- Pivot pin of a rod joint in a small robot. It also clamps two bearing inner rings against a tongue between them.
- Stack along the pin: ring 3.57 mm, tongue 4.2 mm, ring 3.57 mm. All bores are 3.175 mm.
- The rings are 4.4 mm outside and stand 0.38 mm proud of the outer rings, which must stay free to turn.
- An M2 x 5 screw with an ultra-low head closes the stack from the far side.
- The fitter holds this piece with a hexagon key.
- Joint load 50 N across the pin, reversing.
- 1,440 a year; indoors, no lubrication.

The stack is 11.34 mm long. The pin is 11.04 mm, so it ends 0.3 mm inside the far ring and the M2 screw clamps the rings, not the pin.

It is the female half of a binding screw, turned from free-cutting 303 stainless. The shank is 3.15 mm, an easy fit in the bores. An M2 thread, 5.5 mm deep, leaves 0.57 mm of wall. Only one of the two shear planes crosses the thread; even if both did, 50 N over 2 x 4.65 mm² would be 5 MPa.

The head is 4.8 mm across, which covers the inner ring's face. It overlaps the outer ring slightly but runs 0.38 mm above it. At 1 mm the head is too low for a full socket, so the 1.5 mm hexagon is broached 1.3 mm deep, on into the shank. A pilot hole 0.3 mm deeper takes the broach's chips.

CAD program (FreeCAD, mm):

```python
"""Pivot screw. The female half of a binding screw; z = 0 is the underside of the head."""

import math
import FreeCAD as App
import Part
from FreeCAD import Vector

PITCH = {2: 0.4, 2.5: 0.45, 3: 0.5, 4: 0.7, 5: 0.8, 6: 1, 8: 1.25, 16: 1.5}  # ISO metric coarse, but for M16, which is fine
SMALL_LEAD = 0.3
TONGUE = 4.2
PIVOT_INNER = 3.57
PIVOT_PIN, PIVOT_HEAD, PIVOT_KEY, PIVOT_THREAD, PIVOT_TAP = 3.15, (4.8, 1), (1.5, 1.3), 2, 5.5
PIVOT_SHORT = 0.3  # the pin ends inside the far ring


def ring(pcd, angles):
    return [(pcd / 2 * math.cos(math.radians(a)), pcd / 2 * math.sin(math.radians(a))) for a in angles]


def tap(d, deep, z):
    """A blind thread going up from z, drilled three pitches deeper."""
    thread = Part.makeCylinder(d / 2, deep, Vector(0, 0, z))
    core = Part.makeCylinder((d - PITCH[d]) / 2, deep + 3 * PITCH[d], Vector(0, 0, z))
    return thread.fuse(core)


def key_socket(across_flats, top, deep):
    points = [Vector(x, y, top - deep) for x, y in ring(across_flats / math.cos(math.pi / 6), range(0, 360, 60))]
    return Part.Face(Part.makePolygon(points + points[:1])).extrude(Vector(0, 0, deep))


PIVOT_FACE = TONGUE / 2 + PIVOT_INNER  # the outer end of an inner ring
PIVOT_L = 2 * PIVOT_FACE - PIVOT_SHORT

(head_d, high), pin = PIVOT_HEAD, PIVOT_PIN / 2
screw = Part.makeCylinder(head_d / 2, high)
screw = screw.fuse(Part.makeCylinder(pin, PIVOT_L, Vector(0, 0, -PIVOT_L))).removeSplitter()
ends = [e for e in screw.Edges if min(abs(e.CenterOfMass.z - high), abs(e.CenterOfMass.z + PIVOT_L)) < 1e-4]
screw = screw.makeChamfer(SMALL_LEAD, ends)

screw = screw.cut(key_socket(PIVOT_KEY[0], high, PIVOT_KEY[1]))
# room for the broach's chips
chip_deep = PIVOT_KEY[1] + SMALL_LEAD
screw = screw.cut(Part.makeCylinder(PIVOT_KEY[0] / 2, chip_deep, Vector(0, 0, high - chip_deep)))
screw = screw.cut(tap(PIVOT_THREAD, PIVOT_TAP, -PIVOT_L))

result = screw.removeSplitter()
Part.show(result)
```
